Two gearmotors lie back to back in a toy robot's body, 41.6 mm apart, each held against its side wall by light snap hooks with 0.4 mm of play. When a child pushes a wheel onto one output, up to 50 N drives that case inward. This part must carry the push to the other case before the hooks feel it. Measured from the output's axis, each case's flat back runs from 11.2 mm in front to 25.8 mm behind, and 11.2 mm up and down. The left case has two 3 mm through holes, 20.6 mm behind the axis and 8.75 mm above and below it. Screw posts pass 15 mm above and below the axis. The part is laid in by hand while the body is open, and has to stay put until it's closed. 100,000 are needed a year.

The part is a strut 41.4 mm long, so it leaves 0.2 mm of play and meets the case before the hooks do.

Its section is an H. One upright stands 5 mm in front of the output's axis and the other 20.6 mm behind it, so the push lands between them and doesn't tilt the case. The uprights are 17.5 mm high, and all walls are 1.3 mm at the ends. That is roughly 75 mm² of section, so 50 N gives about 0.7 MPa, and ABS is ample.

Two pegs, 2.7 mm across and 5 mm long, drop into the left case's holes and hold the brace while the body is closed. Their chamfered tips help the assembler find the holes. Small round bosses back the pegs up along the strut.

It's injection moulded and parted across the middle, so the walls taper from there to both ends and each mould half draws only half the length.

The part in build123d (millimetres):

```python
"""Motor brace. An H that stands between the backs of the gearmotors and takes a push on either wheel; z from its middle. Two pegs sit in the mounting holes of the left one."""

import math
from build123d import *

RIB_DRAFT = 0.6
DRIVE_X = 30.2
CASE_Z = 9.4
CASE_HOLE_X, CASE_HOLE_Y, CASE_HOLE_D = 20.6, 8.75, 3
POCKET_PLAY = 0.2
BRACE_L, BRACE_T, BRACE_END, BRACE_PEG_L = 2 * (DRIVE_X - CASE_Z) - POCKET_PLAY, 1.3, -5, 5


def slope(angle):
    return math.tan(math.radians(angle))


def turns(corners):
    """Each corner with its radius, the directions into and out of it, and the angle that the outline turns there."""
    points = [Vector(a, b) for a, b, _ in corners]
    for k, (point, corner) in enumerate(zip(points, corners)):
        into, out = (point - points[k - 1]).normalized(), (points[(k + 1) % len(points)] - point).normalized()
        yield point, corner[2], into, out, math.atan2(into.cross(out).Z, into.dot(out))


def inset(corners, by):
    """An anticlockwise outline, moved inward."""
    moved = []
    for point, radius, into, out, turn in turns(corners):
        point += Vector(0, 0, 1).cross(into + out) * (by / (1 + into.dot(out)))
        moved.append((point.X, point.Y, radius and max(radius - math.copysign(1, turn) * by, 0.3)))
    return moved


def outline(corners, z=0):
    """The wire round corners (x, y, radius)."""
    arcs, lift = [], Vector(0, 0, z)
    for point, radius, into, out, turn in turns(corners):
        reach = radius * math.tan(abs(turn) / 2)
        arcs.append((point - into * reach + lift, into, point + out * reach + lift))
    edges = []
    for before, (start, way, end) in zip(arcs[-1:] + arcs, arcs):
        edges.append(Edge.make_line(before[2], start))
        if (end - start).length > 1e-6:
            edges.append(Edge.make_tangent_arc(start, way, end))
    return Wire(edges)


def rectangle(x0, x1, y0, y1, radius=0):
    (x0, x1), (y0, y1) = sorted((x0, x1)), sorted((y0, y1))
    return [(x0, y0, radius), (x1, y0, radius), (x1, y1, radius), (x0, y1, radius)]


def drafted(corners, root, tip, plane=Plane.XY, draft=RIB_DRAFT):
    """A prism along the plane's normal that has the outline at its tip and grows toward its root."""
    ends = [outline(inset(corners, -abs(tip - root) * slope(draft)), root), outline(corners, tip)]
    return Solid.make_loft([plane * wire for wire in ends], ruled=True)


def pin(at, d, root, tip, plane=Plane.XY, draft=RIB_DRAFT):
    """A round pin along the plane's normal, d across at its tip."""
    foot = Plane(plane.from_local_coords((*at, root)), x_dir=plane.x_dir, z_dir=plane.z_dir * math.copysign(1, tip - root))
    length = abs(tip - root)
    return Solid.make_cone(d / 2 + length * slope(draft), d / 2, length, foot) if draft else Solid.make_cylinder(d / 2, length, foot)


def lead_in_peg(at, d, root, tip, plane=Plane.XY, lead=0.4, draft=0):
    """A peg with a chamfered tip."""
    neck = tip - math.copysign(lead, tip - root)
    return pin(at, d, root, neck, plane, draft).fuse(pin(at, d - 2 * lead, neck, tip, plane, 45))


half, wide = BRACE_T / 2, CASE_HOLE_Y
with BuildPart() as brace:
    for end in (BRACE_L / 2, -BRACE_L / 2):
        add([drafted(rectangle(*sizes), 0, end) for sizes in ((BRACE_END, CASE_HOLE_X, -half, half), (BRACE_END - half, BRACE_END + half, -wide, wide), (CASE_HOLE_X - half, CASE_HOLE_X + half, -wide, wide))])
        add([pin((CASE_HOLE_X, s * CASE_HOLE_Y), CASE_HOLE_D + 0.4, 0, end) for s in (1, -1)])
    add([lead_in_peg((CASE_HOLE_X, s * CASE_HOLE_Y), CASE_HOLE_D - 0.3, BRACE_L / 2, BRACE_L / 2 + BRACE_PEG_L, lead=0.6, draft=RIB_DRAFT) for s in (1, -1)])

result = brace.part
```
